This is the left of two front doors on an indoor cooling cabinet, 200 a year. Measure sideways from its hinge axis, which lies 14 behind the outer face, and upward from the sill. The opening runs from 24 left of the axis to the other door's edge at 608 right, and up to 2,050. Bushes with 10.05 seats and 2.5 thick collars pass through the door's top and bottom into blocks welded inside; the lower collar rests on the sill. A swing handle centred at 566 right and 1,055 up has a square-cornered body 24 x 136 passing through the face, and M5 screws 77 above and below its centre. It drives two 12 x 3 rods lying 14 to 17 behind the face: one leaves upward at 585, one downward at 547. The free edge must squeeze 4 mm foam by 30%; the foam's backing lies 27.8 behind the face.

A flat sheet this tall would flap, so I fold a tray from 2 mm mild steel: laser cut, four rims bent, then coated. The foam settles the depth. Squeezed to 2.8, it puts the rim's edge at 27.8 - 2.8 = 25.

The face is 624 x 2,043.5. That leaves gaps of 4 at both sides and the top, and 2.5 at the sill, where the bush's collar carries the door. The hinge axis is 20 from the edge. As the door opens, its rounded corner sweeps a radius of 22.9, which clears the opening's edge at 24.

The top and bottom rims have 10.5 holes for the bushes, so the reamed blocks locate them and not the sheet. Slots of 12.8 x 3.8 let the rods through with 0.4 on every side. The face has a 25 x 137 window for the handle's body and two 5.5 holes for its screws. The window's corners have a radius of 1, which clears the body's square corners by 0.29. A radius of 2 would foul them by 0.12.

The part in CadQuery (millimetres):

```python
"""Front left door, which carries the latch. The origin is the middle of its outer face, with x to the right, y inward and z up.
The hinge axis lies at x = -292, y = 14, and the sill at z = -1024.25."""

import cadquery as cq

SIDES = (-1, 1)
CLEAR = {4: 4.5, 5: 5.5, 8: 9, 10: 11, 12: 14, 16: 18, 20: 22}
WIDTH = 1320
HEIGHT = 2190
BASE = 70
TUBE = 40
DECK = BASE + TUBE
SKIN, EDGE = 2, 30  # sheet of the outer panels; their rim
OPENING = WIDTH - 2 * EDGE
GAP = 4
DOOR_D = 25
THRUST = 2.5
DOOR_W = (OPENING - 3 * GAP) / 2
DOOR_Z = (DECK + THRUST, HEIGHT - EDGE - GAP)
DOOR_H, DOOR_MID = DOOR_Z[1] - DOOR_Z[0], sum(DOOR_Z) / 2
DOOR_X = (DOOR_W + GAP) / 2
PIVOT_X = DOOR_W + GAP / 2 - 20
PIVOT_Y = 14
BUSH_D = 10
HANDLE_X = -40
HANDLE_Z = 1165
LEVER_W, LEVER_L = 26, 136
HANDLE_SCREWS = (-77, 77)
ROD_X = 19
ROD_Y = 14
ROD_W = 12
ROD_T = 3


def folded(plane, w, deep, t, r, length):
    """Sheet that is bent square into a channel of width w, centred on the plane."""
    bend = r + t
    return (
        cq.Workplane(plane)
        .moveTo(w / 2, deep)
        .lineTo(w / 2, bend)
        .tangentArcPoint((-bend, -bend))
        .lineTo(-w / 2 + bend, 0)
        .tangentArcPoint((-bend, bend))
        .lineTo(-w / 2, deep)
        .lineTo(-w / 2 + t, deep)
        .lineTo(-w / 2 + t, bend)
        .tangentArcPoint((r, -r))
        .lineTo(w / 2 - bend, t)
        .tangentArcPoint((r, r))
        .lineTo(w / 2 - t, deep)
        .close()
        .extrude(length / 2, both=True)
    )


def tray(w, h, deep, t=SKIN, r=SKIN):
    """A panel with its outer face on y = 0 and four rims folded back; two of them close the corners."""
    bend = r + t
    panel = folded("XY", w, deep, t, r, h - 2 * bend).union(folded("ZY", h, deep, t, r, w - 2 * bend))
    rim_y = (deep + bend) / 2
    for s in SIDES:
        panel = panel.union(cq.Workplane(origin=(0, rim_y, s * (h - t) / 2)).box(w, deep - bend, t))
        panel = panel.union(cq.Workplane(origin=(s * (w - t) / 2, rim_y, 0)).box(t, deep - bend, h - 2 * t - 1))
    return panel


door = tray(DOOR_W, DOOR_H, DOOR_D)

# handle
handle = cq.Workplane("XZ", origin=(HANDLE_X + DOOR_X, 0, HANDLE_Z - DOOR_MID))
lever = handle.rect(LEVER_W - 1, LEVER_L + 1).extrude(-SKIN).edges("|Y").fillet(1)  # clears the body's square corners
screws = handle.pushPoints([(0, z) for z in HANDLE_SCREWS]).circle(CLEAR[5] / 2).extrude(-SKIN)
door = door.cut(lever).cut(screws)

# pivot
pivot = (
    cq.Workplane("XY", origin=(DOOR_X - PIVOT_X, PIVOT_Y, -DOOR_H / 2))
    .circle((BUSH_D + 0.5) / 2)
    .extrude(DOOR_H)
)
door = door.cut(pivot)

# latch rods
for end in SIDES:
    slot = cq.Workplane(
        origin=(HANDLE_X + end * ROD_X + DOOR_X, ROD_Y + ROD_T / 2, end * DOOR_H / 2)
    ).box(ROD_W + 0.8, ROD_T + 0.8, 4 * SKIN)
    door = door.cut(slot)

result = door
```
